This panel closes the rear of a drone's battery body and carries the cooling fan outside it.

Datum: x from the middle, z from the top of the body's floor.

- The side walls' end faces reach from x = ±106 to ±130, with M4 threads at x = ±114, z = 28 and 258.
- The roof's edge hangs down to z = 289, flush with the panel's outside; a seal lies behind that seam. Water must drain at the floor.
- Fan: centre at z = 173, M4 screws on a 105 mm square, bore 115.6 mm, hub 42 mm. It blows into the body.
- A rain hood, 126 mm square, covers the fan; its 2.9 mm tapping screws pass the panel at ±66 across and ±40 up from the fan's centre.
- Gauze will be bonded behind the air openings.
- Fan and hood weigh under 0.5 kg.
- Quantity: 30 a year.

Nothing here needs a bend: the side walls already offer flat end faces, and fan and hood weigh little. A flat blank of 5052, 1.2 mm thick, is cut complete by laser, with no tooling.

It measures 260 x 287.8 mm. That leaves 0.6 mm under the roof's edge, where the seal closes the seam, and 0.6 mm at the floor, where water runs out. Four M4 screws hold it, so it comes off for service.

One large fan hole would leave the gauze unsupported. I cut nine level slots, 8 mm high, with 3 mm bars between them. Each is as long as the fan's bore allows at its height, from 69 to 115 mm. Together they open about 6,880 mm². Some 990 of that lies over the fan's hub, and the rest is nearly two thirds of the ring between hub and bore. The bars support the gauze, and the gauze keeps fingers from the blades. The bars alone don't: an 8 mm slot lets a fingertip in, and the blades turn less than 10 mm beyond the sheet. So the fan must not run before the gauze is bonded in.

The part in build123d (millimetres):

```python
"""Rear panel. Here z counts from the ground: the top of the body's floor, the brief's datum, lies at z = 457. The panel's outside faces +y, at y = 200."""

import math
from functools import cache
from build123d import *

ARM_Z = 825  # level of all arm tubes
HUB_BOTTOM = -37
HUB_PLATE_T = 4
BODY_X, BODY_Y, BODY_Z0 = 130, 200, 454
ROOF_Z = ARM_Z + HUB_BOTTOM - HUB_PLATE_T
SHEET = 1.2
APRON = 38
FLOOR_T = 3
FLOOR_Z = BODY_Z0 + FLOOR_T
BACK_SCREW_ZS = (485, 715)
FAN_Z = 630
FAN_PITCH = 105
FAN_BORE = 115.6
AIR_SLOT, GRILLE_PITCH, GRILLE_ROWS = 8, 11, 9  # stainless gauze of 0.8 mesh is bonded behind all air slots
HOOD_SCREW = (66, 40)
DOOR_GAP = 0.6
DOOR_SCREW_X = 114
DOOR_TOP = ROOF_Z - APRON - DOOR_GAP
CLEAR = {3: 3.4, 4: 4.5, 5: 5.5, 6: 6.6, 8: 8.5, 10: 10.5, 12: 12.5}
DOWN = (Align.CENTER, Align.CENTER, Align.MAX)
MIDDLE = ((0, 0),)


def corners(x, y):
    return [(i * x, j * y) for i in (1, -1) for j in (1, -1)]


def pair(x, y=0):
    return [(x, y), (-x, y)]


def polar(r, angle):
    return r * math.cos(math.radians(angle)), r * math.sin(math.radians(angle))


def facing(angle, distance):
    """An upright face that looks along angle: its x runs level, its y up."""
    return Plane((*polar(distance, angle), 0), x_dir=(*polar(1, angle + 90), 0), z_dir=(*polar(1, angle), 0))


def holes(d, depth, on, spots=MIDDLE):
    """Holes that go into the face on."""
    with Locations(on), Locations(*spots):
        Cylinder(d / 2, depth, align=DOWN, mode=Mode.SUBTRACT)


def outline(points, on=Plane.XY, radius=0):
    with BuildSketch(on) as sketch:
        with BuildLine():
            Polyline(*points, close=True)
        make_face()
        if radius:
            fillet(sketch.vertices(), radius)
    return sketch.sketch


WALL_Y = BODY_Y - SHEET
BACK_SCREWS = [p for z in BACK_SCREW_ZS for p in pair(DOOR_SCREW_X, z)]
FAN_SCREWS, HOOD_SCREWS = corners(FAN_PITCH / 2, FAN_PITCH / 2), corners(*HOOD_SCREW)
FAN_FACE = facing(90, BODY_Y).shift_origin((0, BODY_Y, FAN_Z))


def slots(size, on, spots, rotation=0):
    with BuildSketch(on) as sketch:
        with Locations(*spots):
            SlotOverall(*size, rotation=rotation)
    return sketch.sketch


@cache
def make_rear_panel():
    with BuildPart() as part:
        extrude(outline([(-BODY_X, FLOOR_Z + DOOR_GAP), (BODY_X, FLOOR_Z + DOOR_GAP), (BODY_X, DOOR_TOP), (-BODY_X, DOOR_TOP)], facing(90, WALL_Y), 2), SHEET)
        holes(CLEAR[4], SHEET, facing(90, BODY_Y), BACK_SCREWS)
        holes(CLEAR[4], SHEET, FAN_FACE, FAN_SCREWS)
        holes(CLEAR[3], SHEET, FAN_FACE, HOOD_SCREWS)
        for k in range(GRILLE_ROWS):
            up = (k - (GRILLE_ROWS - 1) / 2) * GRILLE_PITCH
            chord = 2 * math.sqrt(((FAN_BORE - AIR_SLOT) / 2) ** 2 - up**2) + AIR_SLOT
            extrude(slots((math.floor(chord), AIR_SLOT), FAN_FACE, [(0, up)]), -SHEET, mode=Mode.SUBTRACT)
    return part.part


result = make_rear_panel()
```
